We need the piece that joins a robot's forearm tube to its elbow. Measure from the mating plane, along the tube.

The elbow's lip is 72 mm across and has sixteen radial vees, 6.7 mm wide at the plane and 1.93 mm deep from it, with flanks 30° from the plane. Round the vees its face stands 0.2 mm back from the plane. One vee is 4 mm wider and only sets the angle. A two-part clamp, 94 mm outside and reaching 5.8 mm from the plane, grips a 72 mm rim, 2.6 mm thick, by a 30° cone; its mouth is 68.6 mm. A rubber ring on the clamp must press on a shoulder 7 mm from the plane.

The aluminium tube, 75 mm outside with a 3 mm wall, begins at 30 mm and is welded on. Wires run through the middle. The elbow's peak torque of 150 Nm bends the joint. 4,000 a year.

The piece is round apart from its teeth, so it is turned from 6061-T6, which welds to the tube. The teeth are milled after welding, so that heat can't spoil their fit.

They stand 1.5 mm high, short of the vees' floors, and the elbow's face stands 0.2 mm back, so that the flanks alone bear. The wide tooth is 1 mm narrower than its vee and stays clear on both sides.

The bore is 59 mm and the neck 67 mm, which leaves a 4 mm wall. At 150 Nm that neck has 150,000 / 11,800 = 13 MPa. The shoulder is 96 mm across, 1 mm beyond the clamp all round, and gives the rubber ring its face. From there the outside sweeps down to the tube's 75 mm. An 8 mm plug, 68.7 mm across, centres the tube for welding.

CAD program (build123d, mm):

```python
"""Forearm elbow end."""

import math
from functools import cache
from build123d import *

class Sizes:
    """A named set of sizes."""

    def __init__(self, **sizes):
        self.__dict__.update(sizes)


LEAD_IN = 0.5
FOREARM_CLAMP = Sizes(rim=72, neck=67, bore=59, throat=52, outside=94, shoulder=96, screws=82, band=97)
FLANK = 30
RISE = math.tan(math.radians(FLANK))
LIP_LAND = 2.6
LIP_LENGTH = 7
NECK_FILLET = 1.5
TEETH = 16
TOOTH_HEIGHT = 1.5
TOOTH_LAND = 1.5
KEY_TOOTH_EXTRA = 3
KEY_CAVITY_EXTRA = 4  # the wide tooth only clocks: its flanks stand 0.25 clear, and the equal teeth bear
CAVITY_DEPTH = TOOTH_HEIGHT + TOOTH_LAND / 2 * RISE
FOREARM_TUBE_D = 75
TUBE_WALL = 3
FLARE_RIM = 11
FLARE = 24
TUBE_END = 30
TUBE_SPIGOT = 8
TUBE_PLAY = 0.3


def spaced(count, first=0):
    return [first + 360 * k / count for k in range(count)]


def half_section(corners):
    """The section of a round piece from (radius, z) corners; a third number chamfers a corner or, if negative, rounds it."""
    with BuildSketch(Plane.XZ) as section:
        Polygon(*[corner[:2] for corner in corners], align=None)
        for r, z, ease in (corner for corner in corners if len(corner) == 3):
            vertex = section.vertices().sort_by_distance((r, z, 0))[0]
            if ease > 0:
                chamfer(vertex, ease)
            else:
                fillet(vertex, -ease)
    return section.sketch


def ring_section(inside, outside, bottom, top):
    return [(inside / 2, bottom), (outside / 2, bottom), (outside / 2, top), (inside / 2, top)]


def lip_section(c, bore, face=0, way=1, relief=0):
    """A clamp lip, from that bore over the mating face to the end of its neck."""
    cone = LIP_LAND + (c.rim - c.neck) / 2 * RISE
    corners = [(bore / 2, relief), (c.rim / 2, relief), (c.rim / 2, LIP_LAND), (c.neck / 2, cone, -NECK_FILLET), (c.neck / 2, LIP_LENGTH, -NECK_FILLET)]
    return [(r, face + way * z, *ease) for r, z, *ease in corners]


@cache
def cavities(c, extra=KEY_CAVITY_EXTRA):
    """Radial vees that stand on z = 0; the wide one along +x clocks the connection."""
    with BuildPart() as vees:
        for angle in spaced(TEETH):
            flat = extra / 2 if angle == 0 else 0
            foot = flat + CAVITY_DEPTH / RISE
            with BuildSketch(Plane.YZ.rotated((0, 0, angle)).offset(c.throat / 2 - 2)):
                Polygon((-foot, 0), (foot, 0), *[(y, CAVITY_DEPTH) for y in sorted({flat, -flat}, reverse=True)], align=None)
            extrude(amount=(c.rim - c.throat) / 2 + 3)
    return vees.part


@cache
def teeth(c):
    """The teeth that enter those vees; they hang from z = 0."""
    with BuildPart() as crown:
        add(cavities(c, KEY_TOOTH_EXTRA), rotation=(180, 0, 0))
        revolve(half_section(ring_section(c.bore, c.rim, -TOOTH_HEIGHT, 0)), Axis.Z, mode=Mode.INTERSECT)
    return crown.part


def tube_end_section(c, d):
    spigot = (d - TUBE_PLAY) / 2 - TUBE_WALL
    return [*lip_section(c, c.bore), (c.shoulder / 2, LIP_LENGTH), (c.shoulder / 2, FLARE_RIM, -3), (d / 2, FLARE, -10),
            (d / 2, TUBE_END), (spigot, TUBE_END), (spigot, TUBE_END + TUBE_SPIGOT, LEAD_IN),
            (c.bore / 2, TUBE_END + TUBE_SPIGOT, LEAD_IN)]


c = FOREARM_CLAMP
d = FOREARM_TUBE_D

with BuildPart() as end:
    revolve(half_section(tube_end_section(c, d)), Axis.Z)
    add(teeth(c))

result = end.part
```
